The upper half of a robot arm's base holds the bearings on which the whole arm turns. Datum: its underside z = 0, yaw axis x = y = 0, front at -y.

- It stands on a 98 mm square box with spigots 7 mm across, 1.5 high, at x, y = ±43.5, each with an M3 thread. Outlines flush.
- A spindle runs in two 6902 ball bearings (15 x 28 x 7), at z = 18.5 to 25.5 and 39.5 to 46.5. A spacer parts their inner rings.
- The spindle's flange, 50 mm across, turns at z = 47 to 52. A turntable 90 mm across turns above z = 52.
- A coupling, 20 mm across, hangs on the spindle below z = 16. Its M4 set screw, at z = 12, faces the front when the turntable stands 4° clockwise of home, seen from above, and must be reachable after assembly.
- The turntable has a home mark at its front edge, to be read against this part.
- Tipping moment 3 N m, either way.
- The screws to the box must be reachable with the turntable on.
- One a year.

Over bearings 21 mm apart, 3 N m gives about 143 N at each, or 0.7 MPa on a 28 x 7 mm seat. Printed PETG carries that, but a print is not round enough for a bearing. So the part is printed on its top face and both seats are then bored, 0.08 mm under the bearing's size.

Each outer ring rests against a shoulder left by the 25 mm bore between the seats. The seats lie in a tower with a 5 mm wall, tied to the corners by diagonal ribs. A well 52 mm across leaves the flange 1 mm all round and below, and the top, at z = 51, stays 1 mm under the turntable.

The corners are scooped out to a 13 mm radius, down to ears 4.5 mm thick. The screws there lie outside the turntable's edge, so a driver reaches them from above. A 6.6 mm hole in the front wall gives access to the set screw, and a groove in the front edge is the home mark.

CAD program (CadQuery, mm):

```python
"""Base housing."""

import math
import cadquery as cq

M3_CLEAR = 3.4
FIT = 0.3  # in all, where a print is pushed together
LEAD_IN = 0.5
BASE_W, BASE_R, WALL = 98, 3, 2.5
UPPER_H, TOP_EDGE = 51, 1.5
RECESS_R, EAR_H = 13, 4.5  # scoops for the corner screws
CORNER_AT = 43.5
SPIGOT_D = 7
SPIGOT_H = 1.5
MARK_W, MARK_L, MARK_DEPTH = 0.8, 6, 0.6  # the turntable is homed by hand to this mark
KEY_HOLE_D, KEY_HOLE_Z = 6.6, 12  # reaches the coupling's set screw; height above the underside
RADIAL_OD = 28
RADIAL_W = 7
RADIAL_Z, RADIAL_GAP, RADIAL_SHOULDER = 18.5, 14, 25
TOWER_WALL, WELL_Z, WELL_D = 5, 46, 52
HOUSING_PRESS = 0.08
INSIDE_W = BASE_W - 2 * WALL
RADIAL_TOP = RADIAL_Z + 2 * RADIAL_W + RADIAL_GAP


def grid(x, y):
    return [(i * x, j * y) for i in (-1, 1) for j in (-1, 1)]


CORNERS = grid(CORNER_AT, CORNER_AT)


def pocket(diameter, depth):
    """A round seat from z = 0 downward, with a lead-in."""
    r = diameter / 2
    return (
        cq.Workplane("XZ")
        .polyline([(0, 0), (r + LEAD_IN, 0), (r, -LEAD_IN), (r, -depth), (0, -depth)])
        .close()
        .revolve(360, (0, 0, 0), (0, 1, 0))
    )


corners = grid(BASE_W / 2, BASE_W / 2)
housing = (
    cq.Workplane("XY")
    .rect(BASE_W, BASE_W)
    .extrude(UPPER_H)
    .edges("|Z")
    .fillet(BASE_R)
    .faces(">Z")
    .edges()
    .chamfer(TOP_EDGE)
)
housing = housing.cut(
    cq.Workplane("XY", origin=(0, 0, EAR_H)).pushPoints(corners).circle(RECESS_R).extrude(UPPER_H)
)
inside = (
    cq.Workplane("XY")
    .rect(INSIDE_W, INSIDE_W)
    .extrude(UPPER_H - WALL)
    .cut(cq.Workplane("XY").pushPoints(corners).circle(RECESS_R + WALL).extrude(UPPER_H))
)
housing = housing.cut(inside)

for z, radius in ((RADIAL_Z, RADIAL_OD / 2 + TOWER_WALL), (WELL_Z - WALL, WELL_D / 2 + WALL)):  # bearing tower
    housing = housing.union(cq.Workplane("XY", origin=(0, 0, z)).circle(radius).extrude(UPPER_H - WALL - z))
for angle in (45, 135):  # ribs from the tower to the corners
    rib = (
        cq.Workplane("XY", origin=(0, 0, RADIAL_Z))
        .rect(BASE_W * math.sqrt(2) - 2 * RECESS_R - WALL, WALL)
        .extrude(UPPER_H - WALL - RADIAL_Z)
        .rotate((0, 0, 0), (0, 0, 1), angle)
    )
    housing = housing.union(rib)

housing = (
    housing.faces(">Z")
    .workplane(origin=(0, 0, UPPER_H))
    .cboreHole(RADIAL_SHOULDER, WELL_D, UPPER_H - WELL_Z)
)
# seats of the two 6902, each against the shoulder between them
upper_seat = pocket(RADIAL_OD - HOUSING_PRESS, WELL_Z - RADIAL_TOP + RADIAL_W).translate((0, 0, WELL_Z))
lower_seat = (
    pocket(RADIAL_OD - HOUSING_PRESS, RADIAL_W)
    .rotate((0, 0, 0), (1, 0, 0), 180)
    .translate((0, 0, RADIAL_Z))
)
housing = housing.cut(upper_seat).cut(lower_seat)

housing = housing.cut(
    cq.Workplane("XY").pushPoints(CORNERS).circle(SPIGOT_D / 2 + FIT / 2).extrude(SPIGOT_H + FIT)
).cut(cq.Workplane("XY").pushPoints(CORNERS).circle(M3_CLEAR / 2).extrude(EAR_H))

key_hole = (
    cq.Workplane("XZ", origin=(0, -BASE_W / 2, KEY_HOLE_Z))
    .circle(KEY_HOLE_D / 2)
    .extrude(-(WALL + 1))
)
mark = cq.Workplane(
    cq.Plane(
        origin=(0, -BASE_W / 2 + TOP_EDGE / 2, UPPER_H - TOP_EDGE / 2),
        xDir=(1, 0, 0),
        normal=(0, -1, 1),
    )
).box(MARK_W, MARK_L, 2 * MARK_DEPTH)
housing = housing.cut(key_hole).cut(mark)

result = housing
```
